On top of a switch box, this part joins a 150 mm operating lever to the switch's shaft and lets a padlock hold the switch off.

Datum: the shaft's axis and the part's underside, which turns 3 mm above the box. From below comes a 16 mm shaft with a 10 mm spigot. The lever lies on top, bolted into the shaft on the axis, and takes its drive from a 6 mm dowel 11.5 mm in front of the axis.

A fixed lock plate stands upright beside it, its near face 29.2 mm from the axis, reaching from the axis line to 20 mm back. Its 9 mm hole is 10 mm back and 17 mm above the datum. At off, a 7 mm shackle must pass through both parts. From there the hub turns 66 degrees, front edge away from the plate.

A 130 N pull on the lever must not break the lock.

A flat plate drives the lever, and an upright ear meets the padlock. Both come from one piece of 3 mm S355, laser-cut and bent once. It is zinc-plated only after it is welded to the shaft, since zinc in the weld gives off harmful fumes and makes it porous.

The plate has a 10 mm bore for the shaft's spigot, to be welded, and a 5.97 mm bore that grips the dowel. The ear rises 26 mm, with a 9 mm hole in line with the lock plate's. The lever also lies against it.

The ear's place is set by the swing. Its back corner is 17 mm behind the axis and 23 mm out, so it sweeps a radius of 28.6 mm and passes the lock plate with 0.6 to spare.

The lever puts 130 x 0.15 = 19.5 Nm on a padlocked ear. I estimate that it starts to yield at about 25 Nm. The margin is thin and should be tested.

CAD program (CadQuery, mm):

```python
"""Hub."""

import cadquery as cq

PRESS = 0.03
HUB_T = 3
HUB_LIFT = 3
DRIVE_PIN = (11.5, 0)
LOCK_HOLE = (-10, 20)
LOCK_D = 9
SPIGOT_D = 10

# At site an operating lever goes over the drive pin, against the ear, and is bolted to the shaft
hub = (
    cq.Workplane("YZ", origin=(-17, 0, 0))
    .polyline([(19.5, 0), (19.5, HUB_T), (-23 + HUB_T, HUB_T), (-23 + HUB_T, 26), (-23, 26), (-23, 0)])
    .close()
    .extrude(19 + 17)
)

# The bend
hub = hub.edges(cq.selectors.NearestToPointSelector((1, -23 + HUB_T, HUB_T))).fillet(2.5)
hub = hub.edges("<Y and <Z").fillet(2.5 + HUB_T)

# The ear's corners and lock hole
hub = hub.edges("|Y and >Z").fillet(3)
hub = hub.faces("<Y").workplane(origin=(LOCK_HOLE[0], 0, LOCK_HOLE[1] - HUB_LIFT)).hole(LOCK_D)

# Spigot and drive pin
hub = hub.faces("<Z").workplane(origin=(0, 0, 0)).hole(SPIGOT_D)
hub = hub.faces("<Z").workplane(origin=(DRIVE_PIN[0], DRIVE_PIN[1], 0)).hole(6 - PRESS)

result = hub
```
